Staff lift this lid on top of a vacuum robot to change its dust bag. From the hinge axis, the opening runs 12.5 mm forward and 200 mm back and is 300 mm wide; the surrounding top is 11.5 mm up, and notches 9.4 mm wide beside the opening take the hinge. Along each side of the opening two small rests, 43 and 163 mm behind the axis, end level with it. A scoop 60 mm wide, its floor 1.5 mm below the axis, leads the fingers from behind to the middle of the opening's rear edge. The lid closes a bag chamber, 156 × 204 mm and centred 97 mm behind the axis, whose rim stands 6 mm up and meets a seal that is glued under the lid and squeezed to 2.5 mm, while the full bag reaches 2.5 mm below the axis. Suction of 0.1 bar pulls it down; two magnets of 10 × 3 mm must hold it to a steel deck 4.5 mm below the axis, 186 mm back at y = ±132. Yearly need: 3,000.

Suction over the chamber is 0.01 × 156 × 204 = 318 N, and it acts on a panel only 3 mm thick. Four ribs run across the chamber, 40 mm apart. Taken as a strip on two supports, one rib with its share of panel sags about 3 mm. Its lower edge stands 3.5 mm above the full bag, which leaves little, but a dust bag gives.

ABS suits a visible cover, and one moulding brings panel, ribs, hinge pins and magnet seats together. The sides have 1 degree of draft. The lid is 298 mm wide and leaves 1 mm all round. Its front edge is rounded to 11.5 mm about the hinge axis, so it keeps that gap as it turns.

The hinge pins are 9 mm thick, and slots from above core them against sink marks. Two hollow bosses hold the magnets 0.3 mm off the steel deck, so the lid settles on its seal and on small rests in the opening. A notch 60 mm wide in the rear edge lets a fingertip under.

CAD program (CadQuery, mm):

```python
"""Lid. X points forward and Z up from the floor under the robot's drive axle; the hinge axis lies at x = 78, z = 710.5."""

import math
import cadquery as cq

WALL = 3
DRAFT = 1
HEIGHT = 722
LID_X, LID_Y, LID_AXIS_X, LID_R, LID_PIN = -121, 149, 78, 11.5, 9  # rear edge, half width, hinge
TOP_DECK_Z = 706
CHAMBER_X = -19
CHAMBER = (156, 204)
MAGNETS = [(-108, y) for y in (-132, 132)]
SIDES = (1, -1)


def span(x0, x1, y0, y1, z0, z1):
    """A block between two faces on each axis."""
    return (
        cq.Workplane("XY", origin=(min(x0, x1), min(y0, y1), min(z0, z1)))
        .box(abs(x1 - x0), abs(y1 - y0), abs(z1 - z0), centered=False)
    )


def drafted(place, length, width, r, height, draft=DRAFT):
    """A rounded block on a place, which widens with its height."""
    grow = height * math.tan(math.radians(draft))
    bottom = cq.Sketch().rect(length, width)
    top = cq.Sketch().rect(length + 2 * grow, width + 2 * grow)
    if r:
        bottom = bottom.vertices().fillet(r)
        top = top.vertices().fillet(r + grow)
    return (
        cq.Workplane("XY", origin=place)
        .placeSketch(bottom, top.moved(cq.Location(cq.Vector(0, 0, height))))
        .loft(ruled=True)
    )


LID_AXIS_Z = HEIGHT - LID_R


def lid_body(d):
    x0, x1 = LID_X + d, LID_AXIS_X + LID_R - d
    block = drafted(((x0 + x1) / 2 + 5, 0, LID_AXIS_Z - d), x1 - x0 + 10, 2 * (LID_Y - d), 4 - d, 20, -DRAFT)
    profile = (
        cq.Workplane("XZ", origin=(0, 200, 0))
        .moveTo(-200, 600)
        .lineTo(x1, 600)
        .lineTo(x1, LID_AXIS_Z)
        .tangentArcPoint((LID_AXIS_X, HEIGHT - d), relative=False)
        .lineTo(-200, HEIGHT - d)
        .close()
        .extrude(400)
    )
    return block.intersect(profile)


def lid_notch():
    """A fingertip goes under the edge here."""
    return span(LID_X - 1, LID_X + WALL + 1, -30, 30, LID_AXIS_Z - 1, HEIGHT - WALL - 1)


def pin_slots():
    """They core the hinge pins from above."""
    return [span(LID_AXIS_X - 1.5, LID_AXIS_X + 1.5, s * (LID_Y + 0.1), s * (LID_Y + 7.2), LID_AXIS_Z - 1.5, HEIGHT) for s in SIDES]


lid = lid_body(0).cut(lid_body(WALL))

# hinge pins
for s in SIDES:
    lid = lid.union(
        cq.Workplane("XZ", origin=(LID_AXIS_X, s * (LID_Y - WALL + 0.2), LID_AXIS_Z))
        .circle(LID_PIN / 2)
        .extrude(-s * 10)
    )

# ribs against the suction; their ends back the chamber's rim
for y in (-60, -20, 20, 60):
    lid = lid.union(drafted((CHAMBER_X, y, LID_AXIS_Z + 1), CHAMBER[0] - 3, 1.4, 0, LID_R - WALL))

lid = lid.union(
    cq.Workplane("XY", origin=(0, 0, TOP_DECK_Z + 0.3))
    .pushPoints(MAGNETS)
    .circle(14 / 2)
    .extrude(HEIGHT - WALL - TOP_DECK_Z + 0.5, taper=-DRAFT)
)
magnet_plane = cq.Workplane("XY", origin=(0, 0, TOP_DECK_Z))
lid = lid.cut(magnet_plane.pushPoints(MAGNETS).circle(10.1 / 2).extrude(3.3))
lid = lid.cut(
    cq.Workplane("XY", origin=(0, 0, TOP_DECK_Z))
    .pushPoints(MAGNETS)
    .circle(8.5 / 2)
    .extrude(HEIGHT - WALL - TOP_DECK_Z, taper=DRAFT)
)

for tool in [lid_notch(), *pin_slots()]:
    lid = lid.cut(tool)

result = lid
```
